Each of a robot arm's three wrist joints needs a body that holds gear and motor and joins the previous link at a right angle. That makes 150 a year.

Datum: where barrel and branch axes cross; z toward the gear, x along the branch.
- Gear flange: 74 mm across, 7 mm thick, with eight M3 screws on a 64 mm circle, the first at 22.5° from x. The motor case's 3 mm flange lies under it, seated at z = 32. The case behind is 58 mm across. Screws reach 6 mm past the seat.
- The turning link starts at z = 53.
- Previous link: a 67.9 mm spigot enters up to 8.5 mm from x = 50. It has ten radial M3 threads and a 3 mm dowel on the +z side, all centred at x = 45.75 mm; the threads are evenly spaced, the first at 18° from the dowel. A rubber band must hide the screws.
- Cover: 80 mm across, on a plane tilted 20° that crosses the axis at z = −29.5. Its three M3 screws stand at radius 32.5 mm: ±60° at z = −27, and 180° at z = −12.
- Cables pass from the cover's side into the branch.
- The brake can hold 40 N m.

A tube that sweeps into a side branch, hollow throughout, is a natural casting. Milled from solid it would be mostly chips, with an inside bend that is hard to reach. It is sand cast in A356 with a core, and only the seats are machined.

The barrel is 80 mm across with a 3.5 mm cast wall. The gear's pocket is bored to 74.3 mm, which leaves 2.85 mm. Below the seat at z = 32, a ring 9 mm thick takes the gear screws. At 40 N m each carries 40/(0.032 × 8) = 156 N.

The branch ends in a sleeve with a 68 mm bore. Outside it is milled down to 76.5 mm, so a band lies in the groove over ten countersunk screws. A slot fits the dowel and sets the angle. A 58 mm throat lets the cables through.

Three lugs inside the slanted rim take the cover's screws.

The model, in CadQuery:

```python
"""Small housing."""

import math
import cadquery as cq

SEAM_SCREWS = 10  # radial, under each band
FIT = 0.04
CAST_R = 2.5  # inside corners of castings

r, wall, sweep, end, branch = 40, 3.5, 41.5, 52, 50
sleeve, spigot, seam_m, lip, throat, pin = 76.5, 68, 3, 5.5, 58, 3
rim, slant = 29.5, 20
lug_r, pillar, head_z = 32.5, 8, 50
lugs = ((60, 30), (-60, 30), (180, 45))  # angle from the branch, screw length
# hollow strain wave unit, size 14
seat, gear_od, gear_pcd, gear_n, gear_m = 35, 74, 64, 8, 3
case_t, case_d, ring = 3, 58, 9

CAP_M = 3
CAP_GRIP = 7
SPOT_FACE = 2
CLEAR = 3.4  # clearance hole of the seam's screws

band = branch - sweep
shelf = seat - case_t  # the housing's seat for the motor case
pin_slot = (band + pin) / 2 + 0.5  # depth of a sleeve's slot for the seam's dowel
under = shelf - ring


def polar(r, angle, z=0):
    return r * math.cos(math.radians(angle)), r * math.sin(math.radians(angle)), z


def tee(r, sweep):
    """A barrel along z that sweeps into a branch along +x, closed at sweep from the centre."""
    back = (
        cq.Workplane("XY", origin=(0, 0, -sweep))
        .moveTo(0, -r)
        .threePointArc((-r, 0), (0, r))
        .close()
        .extrude(2 * sweep)
    )
    faces = [back.faces("%CYLINDER").val()]
    mouth = (
        cq.Workplane("YZ", origin=(sweep, 0, 0))
        .moveTo(-r, 0)
        .threePointArc((0, r), (r, 0))
        .threePointArc((0, -r), (-r, 0))
        .close()
    )
    wires = [mouth.val()]
    bow = sweep * (1 - math.sqrt(0.5))
    for way in (1, -1):
        plane = cq.Workplane("XY", origin=(0, 0, way * sweep))
        elbow = (
            plane.moveTo(0, -r)
            .threePointArc((r, 0), (0, r))
            .close()
            .revolve(90, (sweep, 0, 0), (sweep, -way, 0))
        )
        faces.append(elbow.faces("%TORUS").val())
        barrel_end = (
            cq.Workplane("XY", origin=(0, 0, way * sweep))
            .moveTo(0, -r)
            .threePointArc((r, 0), (0, r))
            .threePointArc((-r, 0), (0, -r))
            .close()
        )
        flank = (
            cq.Workplane("XZ", origin=(0, way * r, 0))
            .moveTo(0, -sweep)
            .threePointArc((bow, -bow), (sweep, 0))
            .threePointArc((bow, bow), (0, sweep))
            .close()
        )
        wires += [barrel_end.val(), flank.val()]
    faces += [cq.Face.makeFromWires(wire) for wire in wires]
    return cq.Workplane(obj=cq.Solid.makeSolid(cq.Shell.makeShell(faces)))


def housing_skin():
    # The slanted parting of housing and cap; z looks into the cap.
    way = (-math.sin(math.radians(slant)), 0, -math.cos(math.radians(slant)))
    rim_plane = cq.Plane(origin=(0, 0, -rim), xDir=(0, 1, 0), normal=way)
    return (
        tee(r, sweep)
        .union(cq.Workplane("XY", origin=(0, 0, sweep)).circle(r).extrude(end - sweep))
        .union(cq.Workplane("XY", origin=(0, 0, -sweep)).circle(r).extrude(-20))
        .union(cq.Workplane("YZ", origin=(branch, 0, 0)).circle(r).extrude(-band))
        .cut(cq.Workplane(rim_plane).rect(300, 300).extrude(100))
    )


def housing_room():
    """The cored room: it ends under the gear's seat and behind the branch's lip, and leaves the cap's lugs."""
    front = sweep - lip
    room = (
        tee(r - wall, sweep)
        .union(cq.Workplane("XY", origin=(0, 0, -sweep)).circle(r - wall).extrude(-11))
        .intersect(cq.Workplane("XY").box(200, 200, 200).translate((front - 100, 0, under - 100)))
    )
    room = room.faces(">Z").edges("not >X").fillet(CAST_R)

    half = math.sqrt((throat / 2) ** 2 - under**2)
    opening = (
        cq.Workplane("YZ", origin=(front, 0, 0))
        .moveTo(-half, under)
        .threePointArc((0, -throat / 2), (half, under))
        .close()
        .extrude(band + lip + 1)
    )
    case = cq.Workplane("XY", origin=(0, 0, under)).circle(case_d / 2 + 0.05).extrude(end - under + 1)
    room = room.union(opening).union(case)

    for (angle, _), (x, y, z) in zip(lugs, lug_seats):
        room = room.cut(
            cq.Workplane("XY", origin=(0, 0, z + CAP_GRIP + 4))
            .center(*polar(lug_r + 15, angle)[:2])
            .slot2D(30 + pillar + 1, pillar + 1, angle)
            .extrude(-CAP_GRIP - 5.5)
        )
    return room


lug_seats = [polar(lug_r, a, length - CAP_GRIP - head_z) for a, length in lugs]

body = housing_skin().cut(housing_room())

# the gear's pocket and its screws
pocket = gear_od / 2 + 0.15
body = body.cut(
    cq.Workplane("XZ")
    .polyline([(0, shelf), (pocket, shelf), (pocket, end - 0.5), (pocket + 0.5, end), (0, end)])
    .close()
    .revolve(360, (0, 0, 0), (0, 1, 0))
)
body = body.cut(
    cq.Workplane("XY", origin=(0, 0, shelf))
    .polarArray(gear_pcd / 2, 180 / gear_n, 360, gear_n)
    .circle(gear_m / 2)
    .extrude(-(ring + 2))
)

# the branch's sleeve: the bore with its lead-in, and the band's groove
bore = spigot / 2
body = body.cut(
    cq.Workplane("XY", origin=(branch, 0, 0))
    .polyline([(0, 0), (0, bore + 0.5), (-0.5, bore), (-band, bore), (-band, 0)])
    .close()
    .revolve(360, (0, 0, 0), (1, 0, 0))
)
body = body.cut(
    cq.Workplane("YZ", origin=(branch, 0, 0)).circle(r + 5).circle(sleeve / 2).extrude(-band)
)

# Holes for ISO 10642 screws.
head, hole = 1.12 * seam_m, CLEAR / 2
countersink = (
    cq.Workplane("XZ", origin=(branch - band / 2, 0, sleeve / 2))
    .polyline([(0, 1), (head, 1), (head, 0), (hole, hole - head), (hole, -6), (0, -6)])
    .close()
    .revolve(360, (0, 0, 0), (0, 1, 0))
)
for k in range(SEAM_SCREWS):
    body = body.cut(countersink.rotate((0, 0, 0), (1, 0, 0), (k + 0.5) * 360 / SEAM_SCREWS))

# The slot that clocks a sleeve on its spigot's dowel
body = body.cut(
    cq.Workplane("XY")
    .box(pin_slot + 1, pin + FIT, 8, centered=(False, True, False))
    .translate((branch - pin_slot, 0, spigot / 2 - 1))
)

# the cap's lugs
for lug_seat in lug_seats:
    place = cq.Workplane("XY", origin=lug_seat)
    body = body.cut(place.circle((pillar + SPOT_FACE) / 2).extrude(-20))
    place = cq.Workplane("XY", origin=lug_seat)
    body = body.cut(place.circle(CAP_M / 2).extrude(CAP_GRIP + 2))

result = body
```
